In a robot's lifting linkage, pairs of arms on two cross shafts form forks that move links and rods. One design should serve every arm.

From the shaft's axis: the shaft is 45 mm in diameter, and the pin sits 80 mm out, 20 mm in diameter. Bars 20 mm thick swing on the pin between the two arms, which stand 22.4 mm apart. A 3 mm keeper plate lies on the outer face of one arm of each pair and is held by an M6 × 12 screw, 20 mm from the pin toward the shaft. A 4 × 20 mm dowel, opposite the pin, sets each arm's angle on the shaft; its inner end is 13 mm from the axis. The shaft may be welded.

The worst pin load on one arm is 6.7 kN, square to it. The pin drops to 30 mm below the shaft's axis, and the floor plate lies 58 mm below it. Fourteen a robot, 7,000 a year.

One shape for 7,000 arms a year suits laser cutting from 10 mm S355 plate. Two round ends with straight flanks give most depth at the shaft, where the moment is largest: 6.7 kN × 57 mm over a section 59 mm high is about 65 MPa.

The shaft end has a 33 mm radius. That leaves a 10.4 mm wall round the 45.2 mm bore, and its edge is flush with the dowel's outer end. The pin end has a 20 mm radius, so it stays 8 mm off the floor plate at its lowest.

The dowel's 4 mm hole runs through the wall at mid-thickness. It fixes the angle before the arm is welded to the shaft. Welding pulls, so the 20 mm pin holes of each pair are reamed in line afterwards.

Each arm has the M6 keeper thread, although a pair uses only one. That keeps all fourteen alike.

The part in CadQuery (millimetres):

```python
"""Lever."""

import math
import cadquery as cq


def sin(angle):
    return math.sin(math.radians(angle))


def cos(angle):
    return math.cos(math.radians(angle))


def polar(radius, angle, centre=(0, 0)):
    return centre[0] + radius * cos(angle), centre[1] + radius * sin(angle)


LEVER = 80
LEVER_T = 10
EYE_R = 20
BOSS_R = 33
LEVER_DOWEL = 4
PIN_D = 20
KEEPER_SCREW = 20
SHAFT_D = 45


def two_eyes(first_r, second_r, length):
    """Two round ends and the flanks that touch both."""
    flank = math.degrees(math.acos((first_r - second_r) / length))
    return (
        cq.Workplane("XY")
        .moveTo(*polar(first_r, flank))
        .threePointArc((-first_r, 0), polar(first_r, -flank))
        .lineTo(*polar(second_r, -flank, (length, 0)))
        .threePointArc((length + second_r, 0), polar(second_r, flank, (length, 0)))
        .close()
    )


lever = (
    two_eyes(BOSS_R, EYE_R, LEVER)
    .extrude(LEVER_T)
    .faces(">Z")
    .workplane(origin=(0, 0, LEVER_T))
    .pushPoints([(0, 0)])
    .hole(SHAFT_D + 0.2)
    .pushPoints([(LEVER, 0)])
    .hole(PIN_D)
    .pushPoints([(LEVER - KEEPER_SCREW, 0)])
    .hole(6)
)
dowel = (
    cq.Workplane("YZ", origin=(0, 0, LEVER_T / 2))
    .circle(LEVER_DOWEL / 2)
    .extrude(-(BOSS_R + 1))
)

result = lever.cut(dowel)
```
